Each arm of a drone plugs into the hull by hand. This part is fixed in the arm's end and carries its bending into a socket. Positions are along the joint's axis, outward from the socket's open face.

- Socket: bore 41 mm, 40.8 mm deep. A 4 mm key pin stands in its top, 23 mm deep, with its tip 18.1 mm from the axis.
- Collar: threaded M48 x 2 onto the socket. It slides on over the arm end of this part, pulls on a face at +4 mm, and has a 38.4 mm bore up to +7.5 mm.
- Stop ring: 36.8 mm bore, from +8 to +8.9 mm.
- O-ring: 38.5 x 1.5 mm, in a groove round this part, against the socket's bore.
- Arm tube: 36.9 mm bore, from +8.9 mm; four M3 screws at +23 mm, at 45 degrees to the upright.
- Inside: three 3.5 mm leads, and a 2 mm plate for a plug, 35.5 to 33.5 mm deep.
- Load: 150 N across the axis, 459 mm out: 69 N m.
- Rain must stay out; damp air is normal.
- 1,800 a year.

Length in the socket carries the bending, so the nose uses nearly all of it: 38 mm. It is 40.7 mm across, and the 0.3 mm of play is enough that damp nylon still slides.

At this number a mould pays. I use PA6 with 30% glass, and turn the nose and flange face afterwards, since they are the fit. The weakest section is the O-ring groove: 69,000 N mm / 2,060 mm³ = 33 MPa, about a third of what damp material bears.

The flange is 44 mm across, just small enough for the collar's thread to pass over it. A keyway from the nose takes the pin and keeps the rotor upright. Notches in the nose seat the plug plate, so they take the push of mating.

The tail reaches 45 mm into the tube and thins toward its tip, which eases the load into the glue. Four holes take melted-in M3 inserts.

The model, in FreeCAD:

```python
"""Spigot. Bonded and screwed into the arm. Its nose carries the bending, its keyway keeps the rotor upright.
z runs outward along the joint's axis, with the socket's open face at z = 18; x points up."""

import math
import FreeCAD as App
import Part
from FreeCAD import Vector


def tan(degrees):
    return math.tan(math.radians(degrees))


GLUE_LINE = 0.15
BOARD_T = 2
ARM_D = 38.1
ARM_WALL = 0.6
JOINT_SCREW_ANGLES = [45 + 90 * k for k in range(4)]
ARM_SCREW_Z = 41
NECK_END = 26
DRAFT = 0.6
SOCKET_END = 18
SPIGOT_NECK_D = 38
INSERT_D = 4
SOCKET_BORE, SPIGOT_PLAY, LEAD_IN = 41, 0.3, 0.8  # 0.1 of the play is left when damp has swollen the nose by 0.5% in a bore of 41
NOSE_END, FLANGE_D, FLANGE_END, SPIGOT_END = -20, 44, 22, 72
SPIGOT_TAIL_D, NOSE_BORE, WAIST_BORE, TAIL_BORE, TIP_BORE = ARM_D - 2 * (ARM_WALL + GLUE_LINE), 36.5, 34.5, 30.4, 33.4
GROOVE_D = 38.6
GROOVE_W = 2.15
GROOVE_Z = 11
KEY_Z = -5
KEYWAY_W = 4.1
TAB_NOTCH_W = 4.2
PLUG_PROUD = 2.5


def radial(angle, z, diameter):
    """A place on a round of the arm joint, with its z pointing away from the axis."""
    turn = App.Placement(Vector(0, 0, 0), App.Rotation(Vector(0, 0, 1), angle))
    return turn * App.Placement(Vector(diameter / 2, 0, z), App.Rotation(Vector(0, 1, 0), 90))


def half_section(points):
    """The half section (radius, height) of a round piece, to be revolved about z."""
    corners = [Vector(r, 0, z) for r, z in points]
    return Part.Face(Part.makePolygon(corners + corners[:1]))


def spigot_as_moulded():
    """The spigot's half section from the flange's rim over the tail and through the bore to the nose; the two cores meet where the bore is narrowest.
    The tail thins toward its tip, which eases the load into the glue."""
    lean, neck, tail = tan(DRAFT), SPIGOT_NECK_D / 2, SPIGOT_TAIL_D / 2
    tip, taper = tail - (SPIGOT_END - NECK_END) * lean, ARM_SCREW_Z + INSERT_D
    return [(FLANGE_D / 2, FLANGE_END), (neck, FLANGE_END), (neck - (NECK_END - FLANGE_END) * lean, NECK_END), (tail, NECK_END),
            (tip, SPIGOT_END - LEAD_IN), (tip - LEAD_IN * tan(30), SPIGOT_END), (TIP_BORE / 2, SPIGOT_END), (TAIL_BORE / 2, taper),
            (TAIL_BORE / 2 - (taper - NECK_END + 1) * lean, NECK_END - 1), (WAIST_BORE / 2 - (SOCKET_END - GROOVE_Z + 2) * lean, SOCKET_END + 1),
            (WAIST_BORE / 2, GROOVE_Z - 1), (NOSE_BORE / 2 - (GROOVE_Z - 4 - NOSE_END) * lean, GROOVE_Z - 4), (NOSE_BORE / 2, NOSE_END)]


def tab_notches():
    height = 2 * (PLUG_PROUD + BOARD_T)
    return Part.makeBox(TAB_NOTCH_W, FLANGE_D, height, Vector(-TAB_NOTCH_W / 2, -FLANGE_D / 2, NOSE_END - height / 2))


def keyway(length):
    half, top, bottom = KEYWAY_W / 2, KEY_Z + 1, NOSE_END - KEYWAY_W / 2
    sides = Part.makePolygon([Vector(0, half, top), Vector(0, half, bottom), Vector(0, -half, bottom), Vector(0, -half, top)])
    end = Part.Arc(Vector(0, -half, top), Vector(0, 0, top + half), Vector(0, half, top)).toShape()
    return Part.Face(Part.Wire(sides.Edges + [end])).extrude(Vector(length, 0, 0))


nose, groove, flange = (SOCKET_BORE - SPIGOT_PLAY) / 2, GROOVE_D / 2, FLANGE_D / 2
spigot = half_section([
    (nose - LEAD_IN, NOSE_END), (nose, NOSE_END + LEAD_IN), (nose, GROOVE_Z), (groove, GROOVE_Z), (groove, GROOVE_Z + GROOVE_W),
    (nose, GROOVE_Z + GROOVE_W), (nose, SOCKET_END), (flange, SOCKET_END), *spigot_as_moulded()
]).revolve(Vector(0, 0, 0), Vector(0, 0, 1), 360)
spigot = spigot.cut(keyway(flange))
spigot = spigot.cut(tab_notches())
for a in JOINT_SCREW_ANGLES:
    hole = Part.makeCylinder(INSERT_D / 2, 5, Vector(0, 0, -5))
    spigot = spigot.cut(hole.transformed(radial(a, ARM_SCREW_Z, SPIGOT_TAIL_D).toMatrix()))

result = spigot
Part.show(result)
```
